The cross carriage of a desktop router is built around this piece. It rides on two shafts, is pushed by a ball screw and carries the vertical axis.

Datum: the screw's axis at the piece's middle; x to the rear, y along the screw, z up.

- Shafts of 20 mm at z ±43, with four ball bushes, 32 outside and 42 long, two on each.
- Ball nut: body 28; flange 48 across with flats 40 apart, 10 thick; M5 screws on a 38 circle, heads 5 high.
- Plates of the vertical axis lie on z ±66, each with four M4 screws at x ±15.5, y ±36, and two 4 mm dowels: above at (-15.5, -16) and (15.5, 16), below at (-15.5, 16) and (15.5, -16).
- Side plates are 496 apart and the stroke is 401. At the +y end the screw's bearing, 28 across, stands 3 proud of the side plate.
- Sheet covers stand at x ±29. The front one is held by two battens, which reach back to x -21 over the last 15 mm before each side plate.
- Peak load: 100 N to the rear at the collet, 154 below the axis.
- The vertical axis with its spindle weighs about 6.7 kg (66 N), centred some 94 ahead of the screw.

Yearly number: 400.

Stroke and side plates leave 95 mm of length. Two bushes take 84, and 5 mm at each end holds a circlip groove, which makes 94. The bushes meet in the middle, so one circlip at each end keeps both.

The nut's flange and screw heads would add 15 mm outside, so they sink into a slot 17 deep and 50 wide, which leaves 2 mm to the bush bores and 1.15 to their circlip grooves. The slot opens toward +y, where the stroke ends with the block 0.2 mm from the side plate. The screw's bearing then enters the slot by 2.8 mm and reaches in between the nut's screw heads, 8.5 across, with 0.75 mm to spare. The nut's flats face the covers and lie flush with the block's faces.

The block is milled from 40 mm flat bar in 6061-T6, with all three bores from one zero so that shafts and screw stay parallel. Beside the 32 mm bores 4 mm of wall remains, and 3.1 at the circlip grooves. The M4 threads lie at x ±15.5, where their ends pass beside the bores.

At peak load the lower shaft carries 100 x 197 / 86 = 229 N from the collet and 66 x 94 / 86 = 72 N from the overhung weight, together 301 N, or about 150 N on each bush.

CAD program (CadQuery, mm):

```python
"""Carriage block."""

import math
import cadquery as cq

BOTH = (-1, 1)
PITCH = {4: 0.7, 5: 0.8}
DRILL_POINT = 140
REAM_STOCK = 0.15
LEAD_IN = 0.5  # chamfer at the mouth of every seat


def point_length(d):
    return d / 2 / math.tan(math.radians(DRILL_POINT / 2))


def square(pitch):
    return [(a * pitch / 2, b * pitch / 2) for a in BOTH for b in BOTH]


PRESS = 0.02
SLIP = 0.02
LM20_OUTSIDE = 32
BUSH_IN = 5  # an LM20UU lies so far inside its block, behind a circlip
RING_GROOVE_D = 33.7
RING_GROOVE_W = 1.3
SFU1605_BODY, SFU1605_FLANGE, SFU1605_CIRCLE, SFU1605_BOLT = 28, 48, 38, 5  # DIN 69051 form B nut
DOWEL_D, DOWEL_L = 4, 12

X_SHAFT_V = 43
CARRIAGE_W, CARRIAGE_T, CARRIAGE_H = 94, 40, 132  # the block runs between the covers
X_NUT_SLOT_W, X_NUT_SLOT_DEEP = SFU1605_FLANGE + 2, 17
X_NUT_Y = CARRIAGE_W / 2 - X_NUT_SLOT_DEEP
CARRIAGE_BOLTS = [(a * 15.5, b * 36) for a in BOTH for b in BOTH]
CARRIAGE_PINS = [(s * 15.5, s * 16) for s in BOTH]  # as seen from either end
CARRIAGE_BORES = [(s * X_SHAFT_V, 0) for s in BOTH]  # four LM20UU


def blind_hole(d, depth, pilot_d, pilot_depth):
    """A finished hole over its pointed pilot drilling, going down from the origin."""
    return (
        cq.Workplane("XZ")
        .polyline([
            (0, 0),
            (d / 2, 0),
            (d / 2, -depth),
            (pilot_d / 2, -depth),
            (pilot_d / 2, -pilot_depth),
            (0, -pilot_depth - point_length(pilot_d)),
        ])
        .close()
        .revolve(360, (0, 0, 0), (0, 1, 0))
        .val()
    )


def tapped(m, depth):
    return blind_hole(m, depth, round(m - PITCH[m] + 0.01, 1), depth + 3 * PITCH[m])


def reamed(d, depth):
    return blind_hole(d, depth, round(d - REAM_STOCK, 1), depth + 1)


def pattern(plane, points, hole):
    """Copies of a hole at points on a plane, going in against its normal."""
    return cq.Workplane(plane).pushPoints(points).eachpoint(lambda loc: hole.moved(loc), True)


# block with the slot for the nut flange
block = cq.Workplane("XY").box(CARRIAGE_T, CARRIAGE_W, CARRIAGE_H).cut(
    cq.Workplane("XY")
    .box(CARRIAGE_T, 2 * X_NUT_SLOT_DEEP, X_NUT_SLOT_W)
    .translate((0, CARRIAGE_W / 2, 0))
)

# bores for the bushes and the nut
block = (
    block.copyWorkplane(cq.Workplane("ZX", origin=(0, CARRIAGE_W / 2, 0)))
    .pushPoints(CARRIAGE_BORES)
    .hole(LM20_OUTSIDE + SLIP)
    .pushPoints([(0, 0)])
    .hole(SFU1605_BODY)
    .edges("%CIRCLE")
    .chamfer(LEAD_IN)
)

# nut bolts
nut_face = cq.Plane(origin=(0, X_NUT_Y, 0), xDir=(1, 0, 0), normal=(0, 1, 0))
nut_bolts = square(SFU1605_CIRCLE * math.cos(math.radians(45)))
block = block.cut(pattern(nut_face, nut_bolts, tapped(SFU1605_BOLT, 11.5)))

# bolts and dowels in both ends
for s in BOTH:
    end = cq.Plane(origin=(0, 0, s * CARRIAGE_H / 2), xDir=(1, 0, 0), normal=(0, 0, s))
    block = block.cut(pattern(end, CARRIAGE_BOLTS, tapped(4, 9.6)))
    block = block.cut(pattern(end, CARRIAGE_PINS, reamed(DOWEL_D - PRESS, DOWEL_L / 2)))

# circlip grooves; the bushes meet in the middle
grooves = (
    cq.Workplane("ZX", origin=(0, CARRIAGE_W / 2 - BUSH_IN, 0))
    .pushPoints(CARRIAGE_BORES)
    .circle(RING_GROOVE_D / 2)
    .extrude(RING_GROOVE_W)
)
block = block.cut(grooves).cut(grooves.mirror("XZ"))

result = block
```
